In a servo's gear train, a wheel must turn round a fixed tower that fills the space where its hub would be. From the underside of its teeth, the tower is 6.0 mm across up to 1.6 mm and 4.2 mm up to 2.95; a driving pinion 9.0 mm away (12 teeth, module 0.3, shift +0.5, 20°) reaches from −0.2 to 1.55, another gear hangs over the rim at 1.6, and a further wheel comes within 2 mm of the axis at 5.4. The wheel turns a pinion on its own axis with 0.25 N·m at stall; that pinion's hard lower end, from 3.0 to 5.2 mm, has ten module 0.4 teeth, shifted +0.5 and cut down to 4.415 mm across. We need 12,000 a year, to run in grease at 1,160 rpm.

The teeth must sit low and the drive to the pinion high, with the tower between, so the wheel becomes a bell.

Its rim has 2 × 9.0 / 0.3 − 12 = 48 teeth and is 1.4 mm thick, which leaves 0.2 mm under the gear above. The bell is 8.2 mm outside and 6.5 inside, so it clears the tower by about 0.25 mm. It is 3.0 mm deep, just over the tower's top.

The 2.2 mm web has a toothed hole of 4.4 mm for the pinion's 4.415 mm end, so flanks and not friction carry the torque. A 3.5 mm drilled hole clears the pinion's roots, and the notch corners are rounded to 0.08 mm against cracks.

The bell is turned from 16MnCr5, broached and hobbed. Only the rim is case-hardened; the web stays soft to take the press.

The part in CadQuery (millimetres):

```python
"""Second gear wheel."""

import math
import cadquery as cq

HIGH_SEAM = 12.2
LEAD_IN = 0.3
GAP = 0.2
LIP_H = 0.8
DECK_TOP = HIGH_SEAM + LIP_H
WHEEL_2 = (0.3, 48, -0.5)
PINION_2 = (0.4, 10, 0.5)
PRESSURE_ANGLE = 20
BACKLASH = 0.03
FOOT_H, FOOT_W, TOPPING = 0.35, 0.25, 0.1  # in modules: the fillet at a tooth's root; what a pinion's tips are shortened by
FACE_1 = 0.9
FACE_2 = 1.4
FACE_4 = 3.6
STUB_2 = 4.4
NOTCH_CORNER = 0.08
HOLE_2 = 3.5
GEAR_1_Z = DECK_TOP + GAP
GEAR_2_Z = GEAR_1_Z + FACE_1 + GAP
OUTPUT_Z = GEAR_2_Z + FACE_2 + GAP
WHEEL_3_Z = OUTPUT_Z + FACE_4 + GAP
BELL_D, BELL_BORE, BELL_DEPTH, BELL_H = 8.2, 6.5, 3.0, WHEEL_3_Z - GAP - GEAR_2_Z


def tip_d(gear):
    module, teeth, shift = gear
    return module * (teeth + 2 + 2 * shift - 2 * TOPPING * (shift > 0))


def root_d(gear):
    module, teeth, shift = gear
    return module * (teeth - 2.5 + 2 * shift)


def base_r(gear):
    return gear[0] * gear[1] / 2 * math.cos(math.radians(PRESSURE_ANGLE))


def flank(gear, outside=None):
    """One involute flank from its foot to the tip, as (radius, degrees from the middle of the tooth)."""
    module, teeth, shift = gear
    a = math.radians(PRESSURE_ANGLE)
    base = base_r(gear)
    half = (math.pi / 2 + 2 * shift * math.tan(a) - BACKLASH / 2 / module) / teeth + math.tan(a) - a
    first, last = (math.sqrt(max((d / 2 / base) ** 2 - 1, 0.01)) for d in (root_d(gear) + 2 * FOOT_H * module, outside or tip_d(gear)))
    rolls = [first + (last - first) * k / 4 for k in range(5)]
    return [(base * math.hypot(1, t), math.degrees(half - t + math.atan(t))) for t in rolls]


def polar(radius, degrees):
    return cq.Vector(radius * math.cos(math.radians(degrees)), radius * math.sin(math.radians(degrees)), 0)


def rounded_flank(gear, outside, corner):
    """A flank that ends where the rounding of the tip begins, and the centre of that rounding."""
    base, centre_r = base_r(gear), outside / 2 - corner
    # an involute's parallel is the same involute, turned about the base circle
    centre = flank(gear, 2 * centre_r)[-1][1] - math.degrees(corner / base)
    roll = math.sqrt((centre_r / base) ** 2 - 1) + corner / base
    return flank(gear, 2 * base * math.hypot(1, roll)), (centre_r, centre)


def tooth_outline(gear, outside=None, corner=0):
    """The section of the tooth on +x, its tip's corners rounded if asked."""
    top_r, root = (outside or tip_d(gear)) / 2, root_d(gear) / 2
    if corner:
        side, (centre_r, top) = rounded_flank(gear, 2 * top_r, corner)
    else:
        side = flank(gear, outside)
        top = side[-1][1]
    foot_r, foot = side[0]
    end_r, end = side[-1]
    heel_r, heel = root - 0.02, foot + math.degrees(FOOT_W * gear[0] / root)
    edges = []
    for way in (-1, 1):
        edges.append(cq.Edge.makeSpline([polar(r, way * a) for r, a in side]))
        edges.append(cq.Edge.makeTangentArc(polar(foot_r, way * foot), polar(-1, way * foot), polar(heel_r, way * heel)))
        if corner:
            centre, start, stop = polar(centre_r, way * top), polar(end_r, way * end), polar(top_r, way * top)
            middle = centre + ((start - centre) + (stop - centre)).normalized() * corner
            edges.append(cq.Edge.makeThreePointArc(start, middle, stop))
    edges.append(cq.Edge.makeThreePointArc(polar(top_r, -top), polar(top_r, 0), polar(top_r, top)))
    edges.append(cq.Edge.makeLine(polar(heel_r, -heel), polar(heel_r, heel)))
    return cq.Face.makeFromWires(cq.Wire.combine(edges, 1e-6)[0])


def spur_gear(gear, outline, height):
    """A spur gear with the given tooth section, standing on z = 0."""
    tooth = cq.Solid.extrudeLinear(outline, cq.Vector(0, 0, height))
    teeth = cq.Workplane("XY").polarArray(0, 0, 360, gear[1]).eachpoint(lambda loc: tooth.moved(loc))
    return cq.Workplane("XY").circle(root_d(gear) / 2).extrude(height).union(teeth)


def toothed_hole(gear, stub, height):
    """The seat for a pinion's turned-down teeth, its corners rounded."""
    return spur_gear(gear, tooth_outline(gear, stub, NOTCH_CORNER), height)


bell = cq.Workplane("XY").circle(BELL_D / 2).extrude(BELL_H).faces(">Z").edges().chamfer(LEAD_IN)

result = (
    spur_gear(WHEEL_2, tooth_outline(WHEEL_2), FACE_2)
    .union(bell)
    .cut(cq.Workplane("XY").circle(BELL_BORE / 2).extrude(BELL_DEPTH))
    .cut(cq.Workplane("XY").circle(HOLE_2 / 2).extrude(BELL_H))
    .cut(toothed_hole(PINION_2, STUB_2, BELL_H))
)
```
